- Carries two single-use crash dampers that stop a robot's elbow at each end of its range.
- It sits on the elbow reducer's case. From the case's mounting face, the flange is Ø490 and 33 mm high, and a Ø395 nose rises above it. The flange's M16 screws are on Ø444, 18° apart.
- The dampers are Ø50 × 50 with an M10 stud. They lie along the arc on radius 268 mm, 58 mm above the mounting face.
- They meet a lug on the other link that is 20° wide. The joint must swing freely through 244°.
- That link's face is 112 mm above the mounting face.
- Each damper pushes with 90 kN.
- 400 a year; painted with the robot.

Of the full circle, the lug takes 20°, the dampers about 23° and the swing 244°. That leaves 73° for the horn. Its damper seats are 68° apart.

- A 25 mm strap lies on the flange under three of the reducer's own screws, so the case needs no extra holes.
- From the strap a curved horn runs along the rim to both seats. It swells to Ø54 there, to back the whole Ø50 damper, and is slimmer between.
- Each seat has an M10 thread, 20 mm deep.
- At the worse seat the force passes 96 mm from the middle of the screws. The moment gives 63 kN on each outer screw, and the direct share is 30 kN. Together that is under 93 kN, which an M16 of class 10.9 bears in shear.

The swelling, curved shape is cheapest as a sand casting. Ductile iron bends before it breaks. Only the strap's two faces and the holes are machined.

The model, in build123d:

```python
"""Elbow horn."""

import math
from typing import NamedTuple
from build123d import *

FIT = 0.04
STOCK = 3
SLOT_ROOM = 0.5  # of a locating pin, each way along its slot
CUT = Mode.SUBTRACT
Z = Plane.XY


def polar(r, angle, about=(0, 0)):
    return (about[0] + r * math.cos(math.radians(angle)), about[1] + r * math.sin(math.radians(angle)))


def circle_of(r, count, start=0, about=(0, 0)):
    return [polar(r, start + 360 * k / count, about) for k in range(count)]


METRIC = {3: (0.5, 3.4, 5.5, 2.5), 6: (1, 6.6, 10, 5), 8: (1.25, 9, 13, 6), 10: (1.5, 11, 16, 8), 12: (1.75, 13.5, 18, 10), 16: (2, 17.5, 24, 14), 20: (2.5, 22, 30, 17)}


class Holes(NamedTuple):
    """Holes in the face at `level` above the plane `on`; `way` is the side that the face looks to. A tapped hole has d at its thread's size."""
    on: Plane
    level: float
    way: int
    at: list
    d: float
    depth: float
    thread: float = 0
    pitch: float = 0
    reamed: bool = False
    sink: float = 0

    def places(self, lift=0.0):
        return [self.on.location * Pos(u, v, self.level + self.way * lift) * Rot(0 if self.way > 0 else 180, 0, 0) for u, v in self.at]

    @property
    def drill(self):
        return round(self.d - self.pitch + 0.001, 1)


def tapped(on, level, way, at, size, length, pitch=None):
    pitch = pitch or METRIC[size][0]
    return Holes(on, level, way, at, size, length + 3 * pitch, length, pitch)


def clear(on, level, way, at, size, depth):
    return Holes(on, level, way, at, METRIC[size][1], depth)


class Seat(NamedTuple):
    """A round machined seat: its floor lies at `level` above the plane `on` and looks to the side `way`. `inside` is the hole that is there before; of a spigot, the diameter that stands."""
    name: str
    on: Plane
    level: float
    way: int
    d: float
    depth: float
    inside: float = 0
    at: list = [(0, 0)]
    lead: float = 0
    spigot: bool = False

    places = Holes.places


class Slot(NamedTuple):
    """A short slot for a pin that only sets an angle. It points at the pin or pilot `toward`, which sets the place."""
    on: Plane
    level: float
    way: int
    at: tuple
    toward: tuple
    pin: float
    depth: float

    @property
    def outline(self):
        angle = math.degrees(math.atan2(self.toward[1] - self.at[1], self.toward[0] - self.at[0]))
        return [(*polar(s * SLOT_ROOM, angle, self.at), (self.pin + FIT) / 2) for s in (-1, 1)]


class Flat(NamedTuple):
    """A pad that is faced within a rounded outline."""
    name: str
    on: Plane
    level: float
    way: int
    outline: list
    stock: float = STOCK


def faced(name, on, level, way, d, inside=0, at=[(0, 0)]):
    return Seat(name, on, level, way, d, STOCK + 1, inside, at)


class Reducer(NamedTuple):
    """Two-stage cycloidal reducer. z = 0 is the case's mounting face; the carrier looks to +z."""
    flange: tuple  # diameter, height
    nose: tuple  # diameter, height
    pilot: tuple  # diameter, depth
    carrier: tuple  # diameter, height of its face
    case_screw: int
    case_holes: list
    carrier_screw: int
    carrier_holes: list
    grip: float  # depth of the carrier's threads; 0: bolts pass through it
    input_d: float
    discs: tuple  # where its two cycloid discs begin and end
    rating: float  # the torque that it is rated to run with, N m
    kg: float


ELBOW = Reducer((490, 33), (395, 103), (410, 90), (330, 112), 16, circle_of(222, 20, 3), 16, circle_of(130, 18), 30, 50, (-53, 51), 11760, 160)
A3_HORN = dict(r=268, z=58, seats=(-34, 34), screws=(-15, 3, 21), turn=36)
STRAP = 25
A2_HEAD = 66  # diameter of the head on a horn with a tail; this horn has none, and uses neither this line nor the next
A2_DAMPER, A2_SOCKET = (40, 25), 52  # diameter of the damper on a horn with a tail, and how deep it stands in the head; diameter of its socket, in which its folds have room


def section_of(profile):
    """A closed outline of (radius, height) or (radius, height, corner radius) points."""
    face = Face(Wire.make_polygon([(p[0], 0, p[1]) for p in profile]))
    for r, z, corner in (p for p in profile if len(p) == 3):
        face = face.fillet_2d(corner, [min(face.vertices(), key=lambda v: math.hypot(v.X - r, v.Z - z))])
    return face


def turned(profile, on=Z, mode=Mode.ADD, start=0, arc=360):
    """A profile revolved about the normal of `on`."""
    revolve(section_of(profile).moved(on.location * Rot(0, 0, start)), Axis(on.origin, on.z_dir), arc, mode=mode)


def hull(circles, on=Z, level=0.0):
    """The outline round corner circles (u, v, radius), given anticlockwise."""
    turns = [math.atan2(b[1] - a[1], b[0] - a[0]) - math.acos((a[2] - b[2]) / math.hypot(b[0] - a[0], b[1] - a[1])) for a, b in zip(circles, [*circles[1:], circles[0]])]
    spot = lambda c, t: on.from_local_coords((c[0] + c[2] * math.cos(t), c[1] + c[2] * math.sin(t), level))
    edges = []
    for k, c in enumerate(circles):
        before, after = turns[k - 1], turns[k - 1] + (turns[k] - turns[k - 1]) % math.tau
        edges += [Edge.make_three_point_arc(spot(c, before), spot(c, (before + after) / 2), spot(c, after)), Edge.make_line(spot(c, after), spot(circles[(k + 1) % len(circles)], after))]
    return Wire(edges)


def grown(circles, by):
    return [(u, v, r + by) for u, v, r in circles]


def prism(circles, low, high, on=Z, mode=Mode.ADD, draft=0.0):
    """A rounded outline extruded from `low` to `high`; it shrinks toward `high` by its draft."""
    if draft:
        loft([Face(hull(circles, on, low)), Face(hull(grown(circles, -abs(high - low) * math.tan(math.radians(draft))), on, high))], ruled=True, mode=mode)
    else:
        extrude(Face(hull(circles, on, low)), high - low, dir=on.z_dir, mode=mode)


def between(rows, at):
    """The row at `at`, on a smooth curve through the given rows that never overshoots them."""
    k = max(min(sum(r[0] <= at for r in rows) - 1, len(rows) - 2), 0)
    rate = lambda j: [(v - u) / (rows[j + 1][0] - rows[j][0]) for u, v in zip(rows[j], rows[j + 1])]
    slope = lambda j: [2 * p * q / (p + q) if p * q > 0 else 0 for p, q in zip(rate(max(j - 1, 0)), rate(min(j, len(rows) - 2)))]
    h = rows[k + 1][0] - rows[k][0]
    t = (at - rows[k][0]) / h
    return [(1 + 2 * t) * (1 - t) ** 2 * a + t * (1 - t) ** 2 * h * p + t * t * (3 - 2 * t) * b + t * t * (t - 1) * h * q for a, b, p, q in zip(rows[k], rows[k + 1], slope(k), slope(k + 1))]


def evenly(rows, first, last, count):
    return [between(rows, first + (last - first) * k / (count - 1)) for k in range(count)]


def drill(*patterns):
    """Drills, and taps at the major diameter, each pattern; the drill's point is 118 degrees."""
    for h in patterns:
        r = h.drill / 2
        thread = [(h.d / 2, 0), (h.d / 2, -h.thread), (r, -h.thread)] if h.thread else [(r, 0)]
        mouth = [(h.sink / 2, 0), (h.d / 2, (h.d - h.sink) / 2)] if h.sink else thread[:1]
        tool = Solid.revolve(section_of([(0, 0), *mouth, *thread[1:], (r, -h.depth), (0, -h.depth - 0.6 * r)]), 360, Axis.Z)
        add([tool.moved(place) for place in h.places()], mode=CUT)


def machine(*cuts):
    """Takes the stock off a casting's seats and pads."""
    for cut in cuts:
        if isinstance(cut, Flat):
            prism(cut.outline, cut.level, cut.level + cut.way * (cut.stock + 1), cut.on, CUT)
            continue
        if isinstance(cut, Slot):
            prism(cut.outline, cut.level - cut.way * cut.depth, cut.level + cut.way, cut.on, CUT)
            continue
        r, inside = cut.d / 2, cut.inside / 2 if cut.spigot else 0
        mouth = [(r, cut.depth - cut.lead), (r + cut.lead, cut.depth)] if cut.lead else [(r, cut.depth)]
        tool = Solid.revolve(section_of([(inside, 0), (r, 0), *mouth, (inside, cut.depth)]), 360, Axis.Z)
        add([tool.moved(place) for place in cut.places()], mode=CUT)


def horn_seat(h, angle, hand):
    """The buffer's seat at one end of a stop horn: z points along the arc, away from the horn."""
    return Plane((*polar(h["r"], angle), h["z"]), (0, 0, 1), (*polar(hand, angle + 90), 0))


def horn_holes(g, h):
    ends, floor = zip(h["seats"], (1,) if "tail" in h else (-1, 1)), -A2_DAMPER[1] if "tail" in h else 0
    return [clear(Z, g.flange[1] + STRAP, 1, [polar(math.hypot(*g.case_holes[0]), a) for a in h["screws"]], g.case_screw, STRAP + 3), *(tapped(horn_seat(h, a, hand), floor, 1, [(0, 0)], 10, 20) for a, hand in ends)]


def strap_span(h):
    return h["screws"][0] - 6, h["screws"][-1] - h["screws"][0] + 12


def horn_casting(g, h):
    """A strap under the reducer's screws, and a horn along its rim that swells toward each buffer."""
    face, rim, (start, arc) = g.flange[1], g.flange[0] / 2, strap_span(h)
    first, last = h.get("tail", h["seats"][0]), h["seats"][-1]
    swell = [(0, rim + 16, 12), (0.45, rim + 19, 16), (0.75, h["r"] - 6, 24), (0.9, h["r"], A2_HEAD / 2), (1, h["r"], A2_HEAD / 2)] if "tail" in h else [(0, h["r"], 27), (0.12, h["r"], 27), (0.35, h["r"] - 8, 18), (0.65, h["r"] - 8, 18), (0.88, h["r"], 27), (1, h["r"], 27)]
    with BuildPart() as horn:
        rings = []
        for t, r, size in evenly(swell, 0, 1, 11):
            lift = (STRAP / 2) * (1 - t) if "tail" in h else 0
            rings.append(Face(Wire.make_circle(size, horn_seat({"r": r, "z": h["z"] + lift}, first + t * (last - first), 1))))
        loft(rings)
        if "tail" in h:  # an ear stands out from the tail
            prism([(*polar(rim + 14, first + 5), 16), (*polar(rim + 36, first + 4), 9)], h["z"] + 7, h["z"] + 18)
        inner = g.nose[0] / 2 + 4
        turned([(inner, face - STOCK), (rim + 14, face - STOCK), (rim + 14, face + STRAP + STOCK), (inner, face + STRAP + STOCK)], start=start, arc=arc)
        if "tail" in h:  # the damper's socket
            turned([(0, -A2_DAMPER[1]), (A2_SOCKET / 2 - 0.5, -A2_DAMPER[1], 4), (A2_SOCKET / 2, 1), (0, 1)], horn_seat(h, last, 1), CUT)
        for cut, in horn_seats(g).values():
            machine(cut._replace(level=cut.level + cut.way * STOCK, depth=60))
    return horn.part


def horn_seats(g):
    heads = 2 * math.hypot(*g.case_holes[0]) + METRIC[g.case_screw][2] + 6
    return {"bottom": [faced("strap's seat", Z, g.flange[1], -1, g.flange[0] + 4, g.nose[0])], "top": [faced("screw seats", Z, g.flange[1] + STRAP, 1, round(heads), g.nose[0])]}


casting = horn_casting(ELBOW, A3_HORN)
seats = horn_seats(ELBOW)
holes = horn_holes(ELBOW, A3_HORN)

with BuildPart() as piece:
    add(casting)
    for cuts in seats.values():
        machine(*cuts)
    drill(*holes)

result = piece.part
```
